This frame is the backbone of a robot's palm (200 a year) and ties four finger units, a thumb gearcase, a circuit board and the covers to a heel plate. From the centre of that plate's top (y to the back of the hand), the plate offers M3 holes at (±10.3, ±7) mm and 2 mm pins at (±10.3, 0); the finger units rest on the plane y = 0 with knuckles at x, z = (31.2, 96.5), (7.4, 101.5), (-14.9, 94) and (-36, 89), leaning 2, 2, -2 and -5°, each with two M2 screws 25.8 mm below its knuckle and 4.5 mm to either side, while their motors lie behind from y = 4.2; the gearcase also rests on y = 0 and has M2 threads at (29.1, 61.5), (24.9, 23.1) and (32.5, 23.1), the board M2 standoffs at (-29.3 and -5.3, 20.8) and (-29.3 and 2, 53.5), and M2 cover screws enter from both sides: at z = 10.5 into faces at x = ±36, with y = -1.1 and -8.1, and at z = 67.5 into faces at x = ±45.2, with y = -1.1. A hung load pulls each finger with 98 N along the hand, 46 mm in front of its knuckle.

Four fingers pull with 392 N, about 48 mm in front of the frame's middle, so it bends with 18.8 N m. The motors leave 4.2 mm of depth, which allows a 3 mm plate. With the windows that save weight, such a plate alone would have 26 mm³ of section modulus and see about 720 MPa, more than 7075-T6 stands.

So each edge, outside the motors, gets a rail 9.5 mm deep and about 2.7 mm wide. That raises the modulus to 86 mm³ and brings the stress to about 220 MPa if both rails share evenly.

A deep crossbar leads the rails into two feet, 21 mm deep and 6.6 mm wide, each with two M3 threads and a pin hole between them. The crossbar is stressed more than the rails: 10.5 mm deep and 4.5 mm high, it takes 196 N from each side at a lever of 52 mm, a twist of 10.1 N m or about 190 MPa of shear. With up to 130 MPa of bending that equals about 350 MPa, where 7075-T6 yields at about 500. The top edge steps along under the four finger units. I mill it from 7075-T6 from both faces, with 3.1 mm window corners for a 6 mm cutter, and drill the edge holes in a jig. The top edge's three inner corners are drawn sharp and take a 3 mm cutter; a 6 mm one would leave 0.13 mm under the ring finger's unit.

The model, in build123d:

```python
"""Palm frame. A plate with a rail on both faces of each edge; a deep crossbar leads the rails into two feet.
z counts from 26.5 mm below the heel plate's top."""

import math
from build123d import *

KNUCKLE_Y = -0.5
DWELL = 42  # a free knuckle waits at this angle while its tip folds
FINGERS = {
    "index": (31.2, 123, 2, 18, 0),
    "middle": (7.4, 128, 2, DWELL, 100),
    "ring": (-14.9, 120.5, -2, DWELL, 100),
    "little": (-36, 115.5, -5, DWELL, 0),
}
PIN_HEAD_D = 5
WIDE_R = 3.1
LEAD = 0.3  # lead-in of bores
MOTOR_FACE = -18
NOSE_D = 11
NOSE_PITCH = 0.5
TAB_SCREWS = [(-4.5, -25.8), (4.5, -25.8)]
SWING_X = 28.7
NUT_THREAD = 6
DOWEL_D = 2
CASE_SCREWS = [(0.4, 88), (-3.8, 49.6), (3.8, 49.6)]
FRAME_T, RAIL_FRONT, RAIL_BACK, FOOT_DEEP = 3, -3, 6.5, 10.5
HEEL = (22, 26.5)
FOOT_X, FOOT_HALF, FOOT_TOP, FOOT_ROWS, CROSSBAR = 10.3, 3.3, 32.5, (-7, 7), (33.5, 38)
HEEL_SCREWS = [(side * FOOT_X, y) for side in (1, -1) for y in FOOT_ROWS]
PIN_IN, PIN_SLIP = 3.2, 0.05  # a locating pin is driven so far into one piece, and has that play in the other
LOW_FIX = (36, 37)
TOP_FIX = (45.2, 94)
FIX_Y = -1.1
FRONT_FIX_Y = -8.1
FIX_LUG = 4.5
COVER_SCREWS = [(LOW_FIX, FIX_Y), (TOP_FIX, FIX_Y), (LOW_FIX, FRONT_FIX_Y)]
FRAME_SIDE = [(FOOT_X - FOOT_HALF, CROSSBAR[0], WIDE_R), (FOOT_X - FOOT_HALF, HEEL[1]), (FOOT_X + FOOT_HALF, HEEL[1]), (FOOT_X + FOOT_HALF, CROSSBAR[0], 5), (LOW_FIX[0], CROSSBAR[0]), (LOW_FIX[0], 41.5, WIDE_R),
              (42.3, 50, 6), (TOP_FIX[0], 74, 10), (TOP_FIX[0], 96.4)]
RAIL = [(LOW_FIX[0] - FIX_LUG, CROSSBAR[1], WIDE_R), (LOW_FIX[0] - FIX_LUG, 42), (39.7, 50, WIDE_R), (42.5, 76, 10), (42.5, 120)]  # the rails' inner edge
FRAME_WINDOWS = [(-26, CROSSBAR[1], -8.5, 51), (-1, CROSSBAR[1], 21, 51), (-39, 55, -13, 77), (-8.5, 55, 12, 77), (16.5, 55, 39, 83), (-23, 81, -1.5, 90), (5.5, 81, 13, 96)]
BOARD_SCREWS = [(-29.3, 47.3), (-5.3, 47.3), (-29.3, 80), (2, 80)]
SOCKET_D = 12
FINE = {PIN_HEAD_D: 0.5, NUT_THREAD: 0.5, SOCKET_D: 1, NOSE_D: NOSE_PITCH}
PITCHES = {2: 0.4, 3: 0.5, 4: 0.7, **FINE}
X, Y, Z = Vector(1, 0, 0), Vector(0, 1, 0), Vector(0, 0, 1)
CUT = Mode.SUBTRACT
HOLES = []  # the hole table of the pieces built so far


def outline(corners, mode=Mode.ADD):
    """Adds a polygon to the open sketch; a third number rounds that corner."""
    points, runs = [Vector(*c[:2]) for c in corners], []
    for k, c in enumerate(corners):
        p = points[k]
        a, b = (points[k - 1] - p).normalized(), (points[(k + 1) % len(points)] - p).normalized()
        if len(c) > 2:
            half = math.radians(a.get_angle(b)) / 2
            reach = c[2] / math.tan(half)
            runs.append((p + a * reach, p + (a + b).normalized() * (c[2] / math.sin(half) - c[2]), p + b * reach))
        else:
            runs.append((p,))
    edges = []
    for run, after in zip(runs, runs[1:] + runs[:1]):
        edges += [Edge.make_three_point_arc(*run)] if len(run) > 1 else []
        edges.append(Edge.make_line(run[-1], after[0]))
    add(Face(Wire(edges)), mode=mode)


def panel(u0, v0, u1, v1, r=0, mode=Mode.ADD):
    """Adds a rectangle between two corners to the open sketch."""
    outline([(u, v, r) if r else (u, v) for u, v in ((u0, v0), (u1, v0), (u1, v1), (u0, v1))], mode)


def block(xs, ys, zs, mode=Mode.ADD):
    """Adds a box between two values on each axis to the open part."""
    add(Solid.make_box(*(abs(b - a) for a, b in (xs, ys, zs)), Plane((min(xs), min(ys), min(zs)))), mode=mode)


def turn(profile, at=(0, 0, 0), along=Z, mode=Mode.ADD):
    """Revolves a profile of (radius, length) points into the open part."""
    solid = Solid.revolve(Face(Wire.make_polygon([(r, 0, z) for r, z in profile])), 360, Axis.Z)
    add(solid.moved(Location(Plane(at, z_dir=along))), mode=mode)


def bore(how, at, along, d, depth, mouth=0.0, far=0.0, blind=False):
    """Cuts a hole from the face at `at`. how: drill, ream, tap, bore or sink (flat floor); mouth, far: diameters of the 90 degree lead-ins."""
    HOLES.append((how, tuple(at), tuple(Vector(along).normalized()), d, depth, mouth, far, blind))
    r = d / 2
    profile = [(0, 0), (mouth / 2, 0), (r, mouth / 2 - r)] if mouth else [(0, 0), (r, 0)]
    profile += [(r, depth - far / 2 + r), (far / 2, depth)] if far else [(r, depth)]
    if blind and how == "tap":
        r, end = (d - PITCHES[d]) / 2, depth + 2 * PITCHES[d]
        profile += [(r, depth), (r, end)]
    profile.append((0, profile[-1][1] + (0.36 * r if blind else 0)))
    turn(profile, at, along, CUT)


def pin_seat(at, along, slip=False):
    """The blind hole of a locating pin: tight, or with play in the piece that comes off."""
    bore("drill", at, along, DOWEL_D + PIN_SLIP * slip, PIN_IN, DOWEL_D + 2 * LEAD, blind=True)


KNUCKLES = [Pos(x, KNUCKLE_Y, z) * Rot(0, lean, 0) for x, z, lean, *_ in FINGERS.values()]


def mirrored(side):
    """Corners of one side, and back along the other."""
    return [*side, *[(-x, *rest) for x, *rest in side[::-1]]]


flat = lambda place, x, z: tuple((place * Pos(x, 0, z)).position)[::2]
reach = [(9.3, -9.3), (7.5, -7.5), (9.3, -7.5), (9.3, -8.5)]  # of each base's seat, right and left
seats = [flat(place, x, MOTOR_FACE) for place, ends in zip(KNUCKLES, reach) for x in ends]
edge, lug = mirrored(FRAME_SIDE), LOW_FIX[1] + 2.5
with BuildPart() as frame:
    with BuildSketch(Plane.XZ):
        outline([*edge[:len(FRAME_SIDE)], *seats, *edge[len(FRAME_SIDE):]])
        for corners in FRAME_WINDOWS:
            panel(*corners, WIDE_R, CUT)
    extrude(amount=FOOT_DEEP, both=True)
    with BuildSketch(Plane.XZ):
        outline(mirrored([(RAIL[0][0], FOOT_TOP), *RAIL[1:]]))
        panel(-60, FRAME_SIDE[-1][1], 60, 130)
    extrude(amount=20, mode=CUT)
    with BuildSketch(Plane.XZ.offset(-FRAME_T)):
        outline(mirrored(RAIL))
        panel(-60, FRAME_SIDE[-1][1], 60, 130)
        panel(FOOT_HALF - FOOT_X, 0, FOOT_X - FOOT_HALF, 60)
    extrude(amount=-20, mode=CUT)
    block((-60, 60), (-20, RAIL_FRONT), (lug, 130), CUT)
    block((-60, 60), (RAIL_BACK, 20), (RAIL[2][1] - 4, 130), CUT)
    for x, z in [*(flat(place, *screw) for place in KNUCKLES for screw in TAB_SCREWS), *BOARD_SCREWS]:
        bore("tap", (x, 0, z), Y, 2, FRAME_T)
    for x, z in CASE_SCREWS:
        bore("drill", (SWING_X + x, FRAME_T, z), -Y, 2.2, FRAME_T, 4.5)
    for x, y in HEEL_SCREWS:
        bore("tap", (x, y, HEEL[1]), Z, 3, 6.3, 3.4, blind=y > 0)
    for side in (1, -1):
        pin_seat((side * FOOT_X, 0, HEEL[1]), Z, True)
        for (x, z), y in COVER_SCREWS:
            bore("tap", (side * x, y, z), -side * X, 2, 5.6)

result = frame.part
```
